This skin closes the lower side wall of a spray booth where boards enter. y runs rearward from the conveyor's middle, z up from the floor.

- Frame: y −1,020 to 1,300, z 130 to 1,177, where the next sheet begins. M5 threads at y −980, −420, 140, 700, 1,260 and z 170, 1,157.
- Boards 1,220 wide and 80 thick pass on ropes at z 900. The ropes, within y ±587, return at z 781.
- A drawer and its runners pass within y ±650, z 567 to 670.
- Table bolts: M12 at y ±760, z 330 and 600.
- Rope wiper: 4.2 mm screws at y ±180, ±540, z 815.
- Board sensor: M5 at y ±500, z 1,060, spacing true to 2 mm; 28 mm grommet at y 695.
- At z 400: 100 mm grommet at y −100, 22 mm valve neck at y −230.
- Grommets suit a 1.5 mm wall.
- Wet mist inside, hands outside; 30 a year.

One flat sheet can do all this, so the skin is 1.5 mm DC01, laser cut and powder coated. The grommets set the thickness. It measures 2,320 × 1,045 mm and stops 1 mm short of the frame's upper and lower limits, which leaves a joint to the next sheet.

The board opening is 1,350 × 150 mm, from z 870 to 1,020. That leaves 65 mm beside the widest board and about 40 mm above the thickest. The ropes return through a separate slot only 18 mm high, so an 80 mm web remains between the two to carry the wiper's screws. The drawer's opening clears drawer and runners by 4 mm all round.

One sensor hole is round, 5.5 mm. The other is a 9 × 5.5 mm slot, which takes up the 2 mm error in spacing. Rims and openings get a 0.3 mm chamfer on both faces after cutting, for the hands and for the coating.

The model, in CadQuery:

```python
"""Infeed skin. Its origin lies at the brief's y 140 and z 130, and +X points out of the booth."""

import cadquery as cq

ANGLE = (30, 30, 3)
SHEET = 1.5
STOUT = 2
CLEAR = {3: 3.4, 4: 4.5, 5: 5.5, 6: 6.6, 8: 9, 10: 11, 12: 13.5}
BOOTH_TOP = 2745
TUBE = 80
FRAME_BOTTOM = 130
FRAME_TOP = BOOTH_TOP - STOUT
FRAME_FRONT, FRAME_REAR = -1020, 1300
FRAME_Y = (FRAME_FRONT + FRAME_REAR) / 2
HALF_DEPTH = (FRAME_REAR - FRAME_FRONT) / 2
MID_POST_Y = 760
LINTEL_Z, UPPER_RAIL_Z = 1177, 1960
SKIN_EDGE = 20  # screw rows from a skin's edge
SKIN_ROWS = [FRAME_BOTTOM + TUBE / 2, LINTEL_Z - SKIN_EDGE, LINTEL_Z + SKIN_EDGE,
             UPPER_RAIL_Z - SKIN_EDGE, UPPER_RAIL_Z + SKIN_EDGE, FRAME_TOP - SKIN_EDGE]
SIDE_SCREWS = [k * (HALF_DEPTH - TUBE / 2) / 2 for k in range(-2, 3)]
OPENING_W, OPENING_Z, RETURN_SLOT_Z = 1350, (870, 1020), (772, 790)
TABLE_BOLTS = (330, 600)
COMB_Z = 815
COMB_SCREWS = (-540, -180, 180, 540)
HOSE_HOLE = 28
WET_Y = 930
BOX_W = 280
WELL_Y = WET_Y - BOX_W
TANK = (706, 1290, 100)
TANK_Z = 570
RUNNER_Z = TANK_Z - ANGLE[2]
EYE_Z = 1060
EYE_SCREWS = (-500, 500)
EYE_LEAD_Y = 695
EYE_SLOT = 9  # the board sensor's rear screw may lie 2 off its place each way
FEED_PORT_Y, RETURN_VALVE_Y = -100, -230  # the 100 mm grommet and the valve neck, both at TRUNK_Z
TRUNK_Z = 400
DECK_PORT_D = 100
CONTROL_HOLE = 22.5
BOTH = (-1, 1)


def brief_plane():
    """The sheet's inner face, drawn on in the brief's y and z."""
    return cq.Workplane("YZ", origin=(0, -FRAME_Y, -FRAME_BOTTOM))


def window(width, z0, z1, radius):
    """A cutter for an opening with round corners, centred on the brief's y 0."""
    return (
        brief_plane()
        .center(0, (z0 + z1) / 2)
        .rect(width, z1 - z0)
        .extrude(SHEET)
        .edges("|X")
        .fillet(radius)
    )


def side_skin(z0, z1, rows):
    """A side wall sheet; its edges lie 1 inside the limits of its place."""
    return (
        brief_plane()
        .pushPoints([(FRAME_Y, (z0 + z1) / 2)])
        .rect(2 * HALF_DEPTH, z1 - z0 - 2)
        .extrude(SHEET)
        .pushPoints([(y + FRAME_Y, z) for y in SIDE_SCREWS for z in rows])
        .circle(CLEAR[5] / 2)
        .cutBlind(SHEET)
    )


def conveyor_skin():
    """The lower side wall, with the board opening, the slot for the ropes' return run and the tank's opening."""
    return (
        side_skin(FRAME_BOTTOM, LINTEL_Z, SKIN_ROWS[:2])
        .cut(window(OPENING_W, *OPENING_Z, 8))
        .cut(window(OPENING_W, *RETURN_SLOT_Z, 8))
        .pushPoints([(s * MID_POST_Y, z) for s in BOTH for z in TABLE_BOLTS])
        .circle(CLEAR[12] / 2)
        .cutBlind(SHEET)
        .pushPoints([(y, COMB_Z) for y in COMB_SCREWS])
        .circle(CLEAR[4] / 2)
        .cutBlind(SHEET)
        .cut(window(2 * WELL_Y + 8, RUNNER_Z - 4, TANK_Z + TANK[2] + 4, 3))
    )


front, rear = ((y, EYE_Z) for y in EYE_SCREWS)

result = (
    conveyor_skin()
    .pushPoints([front])
    .circle(CLEAR[5] / 2)
    .cutBlind(SHEET)
    .pushPoints([rear])
    .slot2D(EYE_SLOT, CLEAR[5])
    .cutBlind(SHEET)
    .pushPoints([(EYE_LEAD_Y, EYE_Z)])
    .circle(HOSE_HOLE / 2)
    .cutBlind(SHEET)
    .pushPoints([(FEED_PORT_Y, TRUNK_Z)])
    .circle(DECK_PORT_D / 2)
    .cutBlind(SHEET)
    .pushPoints([(RETURN_VALVE_Y, TRUNK_Z)])
    .circle(CONTROL_HOLE / 2)
    .cutBlind(SHEET)
)
```
